Solid tyre for the end wheels of a tracked robot. It sits between an aluminium rim, 206 mm across and 44 wide, and the inside of a rubber track that runs on a 230 mm circle.

The track has 100 teeth inside, 5 mm high, 10 wide at the root and 6.4 at the tip, and wider than the tyre. They are evenly spaced at 19.68 mm along the track's cord, which bends round the wheel at a radius of 119 mm. Driving and braking must go through these teeth, because the track is only lightly stretched. The peak is 60 N m on one wheel. Mud and grit get in, and stairs give hard knocks. All four end wheels use the same tyre: 240 a year.

Round the wheel the cord measures 2π × 119 = 748 mm, which is 38 tooth pitches. So the tyre gets 38 grooves, and the teeth drop in without creeping.

Each groove is the tooth's shape with 0.5 mm of play on both flanks and at the bottom, for grit and for rubber that bulges. It is 5.5 mm deep. Of the 12 mm between rim and track, 6.5 mm of solid rubber stays under it to soften knocks.

At 60 N m the flanks carry 60 / 0.115 = 520 N. Even if only three teeth share it, each has about 5 × 44 mm of flank, so the pressure stays near 0.8 MPa.

Cutting 38 grooves into each of 240 tyres would be slow, while one simple press mould forms them with the ring. Natural rubber stands the knocks and wears well. The tyre is 44 mm wide like the rim, has 2 mm chamfers at its outer edges, and is bonded on.

The model, in CadQuery:

```python
"""Tyre."""

import cadquery as cq

# of one pitch at the cord: the end tyres drive and brake the track by them
TEETH = dict(tyre=38, h=5, root=10, tip=6.4, play=0.5)
WHEEL = dict(d=230, rim=206, w=44)


def tooth(play=0, sunk=0):
    """The corners of a tooth of the track, which points to -y."""
    t = TEETH
    root = t["root"] / 2 + play + sunk * (t["root"] - t["tip"]) / 2 / t["h"]
    tip = t["tip"] / 2 + play
    return [(-root, sunk), (-tip, -t["h"] - play), (tip, -t["h"] - play), (root, sunk)]


def tyre(wheel):
    return (
        cq.Workplane("XY")
        .workplane(offset=-wheel["w"] / 2)
        .circle(wheel["d"] / 2)
        .circle(wheel["rim"] / 2)
        .extrude(wheel["w"])
        .edges(cq.selectors.RadiusNthSelector(-1))
        .chamfer(2)
    )


gap = (
    cq.Workplane("XY", origin=(0, WHEEL["d"] / 2, -WHEEL["w"] / 2))
    .polyline(tooth(TEETH["play"], 1))
    .close()
    .extrude(WHEEL["w"])
    .val()
)
gaps = (
    cq.Workplane("XY")
    .polarArray(0, 0, 360, TEETH["tyre"])
    .eachpoint(lambda loc: gap.moved(loc))
)

band = tyre(WHEEL).cut(gaps)

result = band
```
